The lid of a robot's hull is a bent, welded hood. It needs a flat base that presses a foam seal onto the hull. Quantity: ten a year.

Measured in mm from the hull's middle, x across and y rearward:

- Hull top: x ±80, y ±305, with a hatch of 128 × 556, corner radius 8
- M4 threads at x ±20 and ±60, y ±296
- M3 threads at x ±77, y ±60 and ±180; screw heads 5.7 across
- 3 mm dowels standing up at x ±77, y 240
- Hood: outer faces at x ±70 and y ±285, welded on from outside
- Running tracks: inner edges at x ±85, above and below this level

The foam is 3 thick and metal stops hold it at 2. The lid comes off for service and must go back only one way round. Splashing water, mud and dust are normal.

A flat ring spreads the screws' pull along the seal, so the base is laser-cut from 3 mm 5052-H32, which welds to the hood. Its opening repeats the hatch, 128 × 556 mm, and the foam is covered over its whole width.

Outside it measures 164 × 608 mm. That covers the hull's side walls with 2 mm to spare and still stays 3 mm from the tracks. Beside the hood, 12 mm of flange stands free. The M3 heads begin 4 mm from the hood's face, which leaves room for a 2 mm weld fillet.

Eight 4.5 mm holes take the M4 screws at the ends and eight 3.4 mm holes the M3 screws along the sides. Two more 3.4 mm holes fit over the dowels. They exist only at y 240, so a lid turned round lands on the dowels and can't seat.

CAD program (CadQuery, mm):

```python
"""Cover flange."""

import cadquery as cq

SIDES = (-1, 1)  # the robot's right, then its left
ENDS = (-1, 1)  # front, rear
CLEARANCE = {3: 3.4, 4: 4.5, 5: 5.5, 6: 6.6, 8: 9.0}
HULL_X = 80
WALL_T = 6
DECK_Y = 305
HATCH_W, HATCH_L = 128, 556
COVER_SCREWS = [(x, end * 296) for end in ENDS for x in (-60, -20, 20, 60)]
EDGE_X, EDGE_PITCH, EDGE_DOWEL_Y, EDGE_DOWEL_D = HULL_X - WALL_T / 2, 120, 240, 3  # screws and dowels in the sides' top edges, outside the seal
EDGE_SCREW_Y = [(k - 1.5) * EDGE_PITCH for k in range(4)]
EDGE_SCREWS = [(side * EDGE_X, y) for side in SIDES for y in EDGE_SCREW_Y]
EDGE_DOWELS = [(side * EDGE_X, EDGE_DOWEL_Y) for side in SIDES]  # they let the cover seat one way round only
FLANGE_X = 82
FLANGE_T = 3

thick = FLANGE_T
end_hole = CLEARANCE[4]
edge_hole = CLEARANCE[3]

hatch = cq.Workplane("XY").rect(HATCH_W, HATCH_L).extrude(thick).edges("|Z").fillet(8)

frame = (
    cq.Workplane("XY")
    .rect(2 * FLANGE_X, 2 * DECK_Y - 2)
    .extrude(thick)
    .edges("|Z")
    .fillet(4)
    .cut(hatch)
    .faces(">Z")
    .workplane(origin=(0, 0, thick))
    .pushPoints(COVER_SCREWS)
    .hole(end_hole)
    .pushPoints(EDGE_SCREWS)
    .hole(edge_hole)
    .pushPoints(EDGE_DOWELS)
    .hole(CLEARANCE[EDGE_DOWEL_D])
)

result = frame
```
